Each of the two biggest joints of a collaborative robot arm is open at its rear end for wiring. Design the lid that closes it; 240 a year.

The housing's rim is an oval: two half circles of 88 mm radius, 35 mm apart, with a 6 mm wall. Datum is the joint's axis in the plane of the rim, with x along the oval and the second half circle's centre at x = -35. M4 threads, 10 mm deep, are in the rim at (71.4, ±41.3) and (-106.4, ±41.3), each in a boss of 5 mm radius that stands into the opening. A flat rubber gasket, 1 mm thick, lies on the rim and should end up at 0.8 mm.

Inside, cables arch up to 6.3 mm above the rim. The lid moves with the arm next to people, so it must have no sharp edge. It keeps carton dust out and carries no load beyond knocks.

At 240 a year, and with a shape that is oval, hollow and rounded, I print the lid from PA12 powder and paint it. No tool is needed, and the pocket follows the housing's opening with its bosses.

The lid is 10 mm thick at the rim. The pocket is 7 mm deep and leaves a 3 mm roof. Its ceiling is 7.8 mm above the housing's rim, gasket included, so the cables have 1.5 mm to spare.

The outer edge is rounded with 1 mm, for the sake of people beside the arm. Six shallow grooves run across the top on one side, and stop about 5 mm short of the outer edge, so that their ends leave no points in its rounding; they are 1.2 mm deep, so the roof keeps 1.8 mm under them.

The four M4 heads are sunk into 7.8 mm holes and bear on 4.5 mm of nylon. M4 x 12 screws then reach 6.7 mm into the housing's threads.

The screw holes come within 1.6 mm of the lid's side, and that sets the outer edge's radius. A softer 8 mm would run into them: each head would stand about 1 mm out of the surface, and the hole would leave a thin lip of 37°; even 3 mm would leave one of 62°. At 1 mm the holes lie wholly in the flat top, with the heads 1.5 mm below it. The edges of holes and grooves on top and the outer edge of the underside are rounded with 0.5 mm, so that no sharp edge is left on the outside.

CAD program (FreeCAD, mm):

```python
"""Large cap. Oval lid with a rounded rim, six grooves from the joint's axis toward +x, and holes for four screws.
z = 0 is the lid's underside, 0.8 above the housing's rim."""

import math
import FreeCAD as App
import Part
from FreeCAD import Vector

CLEAR = {3: 3.4, 4: 4.5, 5: 5.5, 6: 6.6, 8: 9, 10: 11, 12: 13.5}
CAP_HEAD = {3: 5.5, 4: 7, 5: 8.5, 6: 10, 8: 13, 10: 16, 12: 18}
CAP_TOP = 3
CAP_GROOVES = 6
CAP_SCREW_ANGLE = 30
CAP_ROUND, CAP_EDGE = 1, 0.5  # the outer edge on top, kept clear of the screw holes; the other outside edges

r, bulge, cap_t = 88, 35, 10
wall, cap_screw, cap_inset = 6, 4, 5.5


def slot(a, b, radius):
    """A face with round ends about the points a and b."""
    out = (b - a).normalize() * radius
    side = Vector(-out.y, out.x, 0)
    outline = [
        Part.LineSegment(a - side, b - side),
        Part.Arc(b - side, b + out, b + side),
        Part.LineSegment(b + side, a + side),
        Part.Arc(a + side, a - out, a - side),
    ]
    return Part.Face(Part.Wire([c.toShape() for c in outline]))


def holes(spots, d, depth):
    """Plain holes that go down into the top."""
    return [Part.makeCylinder(d / 2, depth, Vector(x, y, cap_t - depth)) for x, y in spots]


def oval(inset=0):
    """The housing's outline: its round barrel, drawn out toward -x."""
    return slot(Vector(-bulge, 0, 0), Vector(0, 0, 0), r - inset)


def cap_screw_spots():
    a = math.radians(CAP_SCREW_ANGLE)
    x, y = (r - cap_inset) * math.cos(a), (r - cap_inset) * math.sin(a)
    return [(x, y), (x, -y), (-bulge - x, y), (-bulge - x, -y)]


def opening(depth):
    """The mouth under the cap, with a boss for each screw."""
    bosses = [Part.makeCylinder(cap_inset - 0.5, depth, Vector(x, y, 0)) for x, y in cap_screw_spots()]
    mouth = oval(wall).extrude(Vector(0, 0, depth)).cut(bosses).removeSplitter()
    corners = []  # upright edges where the bosses meet the round wall
    for e in mouth.Edges:
        c = e.CenterOfMass
        upright = e.BoundBox.ZLength > depth - 0.01 and e.BoundBox.XLength < 0.01 and e.BoundBox.YLength < 0.01
        from_axis = math.hypot(c.x if c.x > -bulge / 2 else c.x + bulge, c.y)
        if upright and 1 < abs(c.y) < 0.9 * (r - wall) and from_axis > r - wall - 0.1:
            corners.append(e)
    return mouth.makeFillet(2, corners)


cap_seat = cap_t - cap_screw - 1.5
pitch = 0.14 * r

cap = oval().extrude(Vector(0, 0, cap_t))
cap = cap.makeFillet(CAP_ROUND, [e for e in cap.Edges if e.CenterOfMass.z > cap_t - 0.01])
cap = cap.makeFillet(CAP_EDGE, [e for e in cap.Edges if e.CenterOfMass.z < 0.01])
cap = cap.cut(opening(cap_t - CAP_TOP))

grooves = []  # the grooves end inside the flat top
for k in range(CAP_GROOVES):
    x = k * pitch
    y = math.sqrt((r - 9) ** 2 - x ** 2)
    groove = slot(Vector(x, -y, cap_t), Vector(x, y, cap_t), 0.25 * pitch)
    grooves.append(groove.extrude(Vector(0, 0, -1.2)))
cap = cap.cut(grooves)

cap = cap.cut(holes(cap_screw_spots(), CAP_HEAD[cap_screw] + 0.8, cap_t - cap_seat))
cap = cap.cut(holes(cap_screw_spots(), CLEAR[cap_screw], cap_t)).removeSplitter()

top = max(cap.Faces, key=lambda f: f.CenterOfMass.z)
rims = [w for w in top.Wires if not w.isSame(top.OuterWire)]  # of holes and grooves
cap = cap.makeFillet(CAP_EDGE, [e for rim in rims for e in rim.Edges])

result = cap
Part.show(result)
```
